Inside a hexacopter's hull, each removable rotor arm plugs into a socket. This part carries that socket out from the centre frame.

- Datum: inner face of the frame's block, z outward along the arm.
- The block has a bore of 32.3 mm from z 0 to 32.
- The socket has a bore of 32.3 mm from z 102 to its shoulder at 126.
- A 3 mm cross pin enters from above at z 16 in the block and at z 114 in the socket.
- Two 4.5 mm power leads and a 2.5 mm signal lead run through the middle, all within 10 mm of the axis.
- Worst load: 100 N upward from the rotor, at z 648.
- Damp, salty air. 180 a year.

A tube suits both the round bores and the leads. I take drawn 6061-T6, 32 × 1.5 mm, sawn to 126 mm so that it fills the block and stops on the socket's shoulder. Its diameter leaves 0.15 mm all round for adhesive, which also absorbs the tolerance of drawn tube, so the outside needs no turning.

Bending is worst where the tube leaves the block: 100 N × 616 mm = 61.6 N m. The section modulus is 1,047 mm³, so the stress is 59 MPa against a yield of about 275. The 29 mm bore passes the leads easily.

The two 3.1 mm pin holes go through the upper wall only. Both lie inside the bonded lengths, away from the most stressed section, and the lower wall stays whole. The pins fix the angle while the adhesive sets and hold the joint if it ever lets go.

The part in CadQuery (millimetres):

```python
"""Stub tube."""

import cadquery as cq

BLOCK_R = 152
BLOCK_L = 32
STUB_TUBE_D, STUB_TUBE_WALL, TUBE_PIN_HOLE = 32, 1.5, 3.1
COUPLING_R = 324
SOCKET_L = 70
SOCKET_TUBE = 24
SOCKET_PIN_Z = -58

STUB_TUBE_L = COUPLING_R - SOCKET_L + SOCKET_TUBE - BLOCK_R
STUB_TUBE_PINS = (BLOCK_L / 2, COUPLING_R + SOCKET_PIN_Z - BLOCK_R)

tube = (
    cq.Workplane("XY")
    .circle(STUB_TUBE_D / 2)
    .circle(STUB_TUBE_D / 2 - STUB_TUBE_WALL)
    .extrude(STUB_TUBE_L)
)

# pin holes through the +Y wall only
pins = (
    cq.Workplane("XZ")
    .pushPoints([(0, z) for z in STUB_TUBE_PINS])
    .circle(TUBE_PIN_HOLE / 2)
    .extrude(-STUB_TUBE_D)
)

result = tube.cut(pins)
```
